At the joint of a car's propeller shaft, this fork takes 2,000 N m from two bearing cups into a steel tube. With the joint's centre as datum, the cups are 30.05 mm across and 20 mm long, stand with their outer faces at 41 mm on each side, and press with 33 kN each; the cross between them has a 39 mm ball and measures 75 mm over its journals, and it goes in before the cups do. The tube, 60 mm outside and bored to 55.3 mm for 16 mm, begins 76 mm along the axis and is to be joined for good and run true; the turning diameter is limited to 110 mm, the speed is 6,000 rpm, the joint bends 15 degrees each way for fitting, and a year's need is 50,000.

A fork with 33 kN in each ear wants a forging: 42CrMo4, quenched and tempered. The dies open along the shaft, so the outside tapers, by 5 degrees toward the ears' tips and about 10 toward the tube, and the hollow behind the weld is forged in too.

Each eye is a closed ring, 44 mm wide round a 30 mm bore. The ears stand 49 mm apart and open to 66 mm at the tips, so that the 75 mm cross can be tilted in. At the tips the bores still grip the cups for about 11 mm. Metal is staked 0.75 mm thick over each cup's outer edge.

At the tube end, a 16 mm spigot is 0.08 mm tight in the bore. It centres the tube and backs the weld. The forging's side of the weld groove is turned on a 63.5 mm bead. Between throat and hollow 10 mm of solid metal remains, which ties the ears together.

The part in CadQuery (millimetres):

```python
"""Weld yoke."""

from math import radians, tan
import cadquery as cq

TUBE_D = 60
BEAD_D, BEAD_W = 63.5, 8  # the ring beads are turned on the forgings, and form one wall of the weld groove
SEAT_D, SPIGOT_GRIP, SPIGOT_L = 55.3, 0.08, 16  # the spigots are pressed into the bored tube ends, and back the welds
ROOT_D = 56.5
DRAFT = 5
POCKET_D = 50
POCKET_DRAFT = 7
CUP_D, CUP_SPAN = 30, 82
CUP_AT = CUP_SPAN / 2
EAR_R, EAR_FACE = 22, 44
GAP, GAP_TIP, GAP_KNEE, GAP_DRAFT = 49, 66, 3, 3  # the ears open toward their tips, so that the cross can be threaded in
RECESS_D = 32
LEDGE_AT, STAKE_D, STAKE_T = CUP_AT + 1.25, 28.6, 0.75
YOKE_L, YOKE_SHOULDER, YOKE_D, YOKE_BELLY_D, BOSS_D = 76, 46, 68, 84, 39
YOKE_THROAT, YOKE_THROAT_R, YOKE_FLOOR = 35, 14, 45
STUB_D = 98


def outline(corners):
    """A face through (x, y) corners; a third number is the radius of that corner."""
    sketch = cq.Sketch().polygon([c[:2] for c in corners + corners[:1]])
    for x, y, *radius in corners:
        if radius:
            sketch = sketch.vertices(cq.selectors.NearestToPointSelector((x, y, 0))).fillet(radius[0]).reset()
    return sketch


def turned(corners):
    """The solid that (r, z) corners give when they are revolved about z."""
    return cq.Workplane("XZ").placeSketch(outline(corners)).revolve(360, (0, 0, 0), (0, 1, 0))


def both_sides(corners):
    """The corners of a right half, followed by their mirror images."""
    return corners + [(-x, *rest) for x, *rest in reversed(corners)]


def weld_end(z, d):
    """Spigot, shoulder at z, wall of the weld groove and double bead, down to a body of diameter d."""
    r, bead = (SEAT_D + SPIGOT_GRIP) / 2, BEAD_D / 2
    return [(r - 0.6, z + SPIGOT_L), (r, z + SPIGOT_L - 2), (r, z), (ROOT_D / 2, z), (bead, z - 3, 1),
            (bead - 0.9, z - 4.4, 0.6), (bead, z - 5.8, 1), (d / 2, z - BEAD_W)]


def pocket(z, floor):
    """The forged hollow behind a weld end, from its floor out to its mouth."""
    mouth = z + SPIGOT_L
    return [(0, floor), (POCKET_D / 2 - (mouth - floor) * tan(radians(POCKET_DRAFT)), floor, 4), (POCKET_D / 2, mouth)]


def throat(depth, radius):
    """The room between two ears; the ears point to -z."""
    flare = (GAP_TIP - GAP) / 2 / (EAR_R - GAP_KNEE)
    root = GAP / 2 - (depth + GAP_KNEE) * tan(radians(GAP_DRAFT))
    return outline(both_sides([(GAP_TIP / 2 + 10 * flare, -EAR_R - 10), (GAP / 2, -GAP_KNEE, 10), (root, depth, radius)]))


def cheek(radius, corners):
    """A fork seen along its bores: a round tip, then the (y, z) corners of one side, up to the axis."""
    return (
        cq.Workplane("YZ")
        .moveTo(-radius, 0)
        .threePointArc((0, -radius), (radius, 0))
        .polyline(corners + [(-y, z) for y, z in corners[-2::-1]], includeCurrent=True)
        .close()
    )


def through_ears(corners):
    """The solid of revolution along x whose one end has these (r, x) corners."""
    profile = corners + [(r, -x, *rest) for r, x, *rest in reversed(corners)]
    return turned(profile).rotate((0, 0, 0), (0, 1, 0), 90)


def cup_seats(staked=True):
    """Both bores of a fork. Staking pushes the ledge of each recess down, into a lip over the cup."""
    lip_top, bore, recess, lip = CUP_AT + STAKE_T, CUP_D / 2, RECESS_D / 2, STAKE_D / 2
    if staked:
        step = [(bore, CUP_AT), (lip, CUP_AT), (lip, lip_top), (recess, lip_top)]
    else:
        step = [(bore, LEDGE_AT), (recess, LEDGE_AT)]
    return through_ears(step + [(recess, STUB_D / 2), (0, STUB_D / 2)])


YOKE_CHEEK = [(YOKE_D / 2 + 0.5, YOKE_SHOULDER - 2), (YOKE_D / 2 + 0.5, YOKE_L), (0, YOKE_L)]
YOKE_NECK = weld_end(YOKE_L, TUBE_D) + [(TUBE_D / 2, YOKE_SHOULDER, 1), (YOKE_D / 2, YOKE_SHOULDER)]


def weld_fork():
    """The forged fork of the weld yoke, up to its shoulder, before its bosses are faced; the dies open along z."""
    lean, r = tan(radians(DRAFT)), BOSS_D / 2
    belly = [(0, -EAR_R), (YOKE_BELLY_D / 2 - EAR_R * lean, -EAR_R), (YOKE_BELLY_D / 2, 0),
             (YOKE_D / 2, YOKE_SHOULDER), (0, YOKE_SHOULDER)]
    boss = [(r + 9, EAR_FACE - 13), (r + 1, EAR_FACE - 3, 6), (r - 1, EAR_FACE + 3), (0, EAR_FACE + 3)]
    room = cq.Workplane("XZ").placeSketch(throat(YOKE_THROAT, YOKE_THROAT_R)).extrude(YOKE_D, both=True)
    return (
        turned(belly)
        .union(through_ears(boss))
        .intersect(cheek(EAR_R, YOKE_CHEEK).extrude(STUB_D, both=True))
        .cut(room)
    )


staked = True

result = (
    weld_fork()
    .intersect(cq.Workplane("XY").box(2 * EAR_FACE, STUB_D, 2 * STUB_D))
    .union(turned([(0, YOKE_L + SPIGOT_L)] + YOKE_NECK + [(YOKE_D / 2 - 1, YOKE_FLOOR - 2), (0, YOKE_FLOOR - 2)]))
    .cut(turned(pocket(YOKE_L, YOKE_FLOOR) + [(0, YOKE_L + SPIGOT_L)]))
    .cut(cup_seats(staked))
)
```
